On our wafer lift, steel leaves 0.3 mm thick guide a carriage. Each leaf's end lies on a machined land of the carriage, and we need the piece that clamps it there. The leaf must start to bend exactly at the land's edge, which is the datum.

The leaf's end is 64 mm wide and reaches 12 mm in from the edge. In a row 6 mm in, the land has three M3 threads, 8 mm deep, on the centre line and 16 mm to each side. In the same row, 26 mm to each side, are 3 mm dowels that locate the leaf and stand 2 mm above it.

From 2 mm inside the edge outward, the leaf is 44 mm wide. At full stroke it bends with an estimated 310 MPa, so the clamp has to hold 310 x 44 x 0.3² / 6 = 205 N mm. There are two such clamps in a unit and 60 units a year, so 120 pieces. They work in a cleanroom.

What matters here is one straight edge and one flat face. The bar is 12 x 64 mm and covers the leaf's whole end, so its front edge can be set flush with the land's edge, and the leaf then bends from the same line both ways.

It is laser cut from 6061-T6 sheet, which suits 120 flat pieces a year. The rolled face goes against the leaf, as it is flat without machining. The laser's burr has to come off first, above all along the front edge, where it would press into the leaf and shed particles.

The leaf's 205 N mm tries to tip the bar about an edge 6 mm from the screws, which adds 205 / 6 = 34 N to their pull. Three M3 screws carry that easily.

At 3 mm thick, the bar stands 1 mm higher than the dowels and lets M3 x 10 screws reach 6.7 mm into their threads. All five holes are 3.4 mm. The dowels then pass with 0.2 mm a side, so they locate only the leaf, and the bar cannot push it out of place.

Nothing locates the bar itself, which can sit up to 0.2 mm off the land's edge. Before the screws are tightened, its front edge must be set flush: hold a straight block against bar and land at each end, beside the 44 mm wide part of the leaf.

The model, in OpenSCAD:

```openscad
// Long clamp bar. The origin is at the middle screw, on the face against the leaf; the land's edge is at x = 6.

$fn = 96;

eps = 0.01;

CLEAR = 3.4;
CLAMP_WIDE = 12;
CLAMP_THICK = 3;
WIDE_HALF = 32;
CORNER_R = 1;
MOVING_SCREWS = [-16, 0, 16];
MOVING_DOWELS = [-26, 26];

half = WIDE_HALF;
holes = concat(MOVING_SCREWS, MOVING_DOWELS);

module rectangle(wide, long, r) {
    offset(r = r)
        offset(delta = -r)
            square([wide, long], center = true);
}

module bore(d, depth) {
    translate([0, 0, -eps])
        cylinder(d = d, h = depth + 2 * eps);
}

difference() {
    linear_extrude(CLAMP_THICK)
        rectangle(CLAMP_WIDE, 2 * half, CORNER_R);
    for (y = holes)
        translate([0, y, 0])
            bore(CLEAR, CLAMP_THICK);
}
```
